A thumb pushes this piece down to start an underwater robot, and a spring returns it. It carries a magnet past a sensor behind the hull's wall. Seen from behind, x is from the middle, z up from the lower edge of the bezel's window, and depth is from the bezel's inner face toward the hull.

- Window: 20.6 wide at the bottom, 24.6 at the top, 16 high at the sides and 17 in the middle.
- Travel: 4 down, stopped both ways by the slider itself.
- Bezel guides: faces at x ±13.8.
- Hull wall: at depth 14.8, slightly curved.
- Hull rib: upright behind the spring, 1.6 wide at x = 0, from z = -24 to 7, reaching out to depth 7.7. It keeps the spring from bowing toward the hull.
- Magnet: 6 across, 3 thick, at rest 7.6 left of the middle and at z = -9, as near the hull as it can run.
- Spring: 5 across, upright at x = 0, depth 4.9, from z = -14 to 6, pushing up with 3 N.
- Sandy spa water, wet thumbs. 20,000 a year.

The magnet has to run close to the hull while the thumb works 15 mm away, so the piece is a plate with a deep peg. It is moulded in ABS and parted behind the plate.

The plate is 27 wide and 1.8 thick, with 0.3 to the guides on each side for sand. Three ridges, 2.4, 3 and 4 high, give a wet thumb hold, and the outer two are the stops: the lowest begins 4.05 above the window's edge, so it lands there after the travel. The top ridge runs up to z = 16.5, where its two ends meet the window's upper edge, which bows up between them. If it ended at z = 15.9, below the window's corners, the spring would lift the slider 0.6 too far, to a magnet at z = -8.4 and a travel of about 4.7. The plate runs on to z = 17, level with the top of the bow, so that it backs the ridge and fills the window at rest. The peg, 8.4 across, holds the magnet glued in its end, about 0.8 from the hull, and is hollow from the front so that it leaves no sink mark. Two ribs at x ±12 reach equally deep and keep the plate from tipping. The spring pushes under a small shelf at z = 6, between two cheeks.

The part in FreeCAD (millimetres):

```python
"""Slider, drawn as seen from behind. Here y is the brief's z plus 105, and z is 49.2 less the brief's depth, so it points toward the thumb."""

import math
import FreeCAD as App
import Part
from FreeCAD import Vector


DRAFT = 0.8
PANEL_Y = 34
BEZEL_Y, BEZEL_WALL = 51, 1.8
SLIDER_TRAVEL, SLIDER_Y, SLIDER_MAGNET = 4, BEZEL_Y - BEZEL_WALL - 0.2, (7.6, 96)
SLIDER_SPRING = (91, 111)
SLIDER_SPRING_Y = 44.3


def box(x0, x1, y0, y1, radius=0):
    return x0, x1, y0, y1, radius


def outline(corners, z, inset=0.0):
    """A closed wire around the box at height z, moved inward by inset."""
    x0, x1, y0, y1, radius = corners
    x0, x1, y0, y1 = x0 + inset, x1 - inset, y0 + inset, y1 - inset
    if not radius:
        return Part.makePolygon([Vector(x0, y0, z), Vector(x1, y0, z), Vector(x1, y1, z), Vector(x0, y1, z), Vector(x0, y0, z)])
    r = max(radius - inset, 0.25)
    centres = [(x0 + r, y0 + r, 180), (x1 - r, y0 + r, 270), (x1 - r, y1 - r, 0), (x0 + r, y1 - r, 90)]
    bends = []
    for x, y, start in centres:
        angles = [math.radians(start + a) for a in (0, 45, 90)]
        bends.append([Vector(x + r * math.cos(a), y + r * math.sin(a), z) for a in angles])
    edges = []
    for k, bend in enumerate(bends):
        edges.append(Part.Arc(*bend).toShape())
        edges.append(Part.LineSegment(bend[2], bends[(k + 1) % 4][0]).toShape())
    return Part.Wire(edges)


def prism(corners, z0, z1, draft=DRAFT, inset=0.0):
    """The outline at z0, drawn to z1 with draft."""
    base = outline(corners, z0, inset)
    if not draft:
        return Part.Face(base).extrude(Vector(0, 0, z1 - z0))
    top = outline(corners, z1, inset + abs(z1 - z0) * math.tan(math.radians(draft)))
    return Part.makeLoft([base, top], True, True)


def peg(d, z0, z1, where=(0, 0), draft=DRAFT):
    """A round boss or core pin, d across at z0, that tapers down toward z1."""
    tip = d / 2 - (z0 - z1) * math.tan(math.radians(draft))
    return Part.makeCone(tip, d / 2, z0 - z1, Vector(*where, z1))


def make_slider():
    face, back, front = SLIDER_Y, SLIDER_Y - 1.8, PANEL_Y + 1.1
    slider = prism(box(-13.5, 13.5, 100.5, 122, 1), back, face, 0)
    slider = slider.fuse(prism(box(-SLIDER_MAGNET[0] - 4.2, -SLIDER_MAGNET[0] + 4.2, SLIDER_MAGNET[1] - 4.2, 102, 4), back, face, 0)).removeSplitter()
    for z0, z1, high, half in ((105.05 + SLIDER_TRAVEL, 111.6, 2.4, 8.6), (113.2, 116, 3, 9.2), (117.6, 121.5, 4, 9.6)):  # thumb ridges; the outer two are its stops, the top one by its ends under the window's bow
        slider = slider.fuse(prism(box(-half, half, z0, z1, 1), face, face + high, 3))
    slider = slider.fuse([prism(box(x - 0.8, x + 0.8, 104, 112.6), back, front) for x in (12, -12)])
    slider = slider.fuse([prism(box(x - 0.6, x + 0.6, 101, 112), back, SLIDER_SPRING_Y - 2.4) for x in (3.3, -3.3)] + [prism(box(-3.9, 3.9, SLIDER_SPRING[1], SLIDER_SPRING[1] + 1.6), back, SLIDER_SPRING_Y - 2.4, 0.5, -0.03)])
    slider = slider.removeSplitter()
    where = (-SLIDER_MAGNET[0], SLIDER_MAGNET[1])
    slider = slider.fuse(peg(8.4, back, front, where, 0.5))
    slider = slider.cut(Part.makeCylinder(6.06 / 2, 3, Vector(*where, front)))
    return slider.cut(peg(5.2, face, front + 4.4, where))


result = make_slider()
Part.show(result)
```
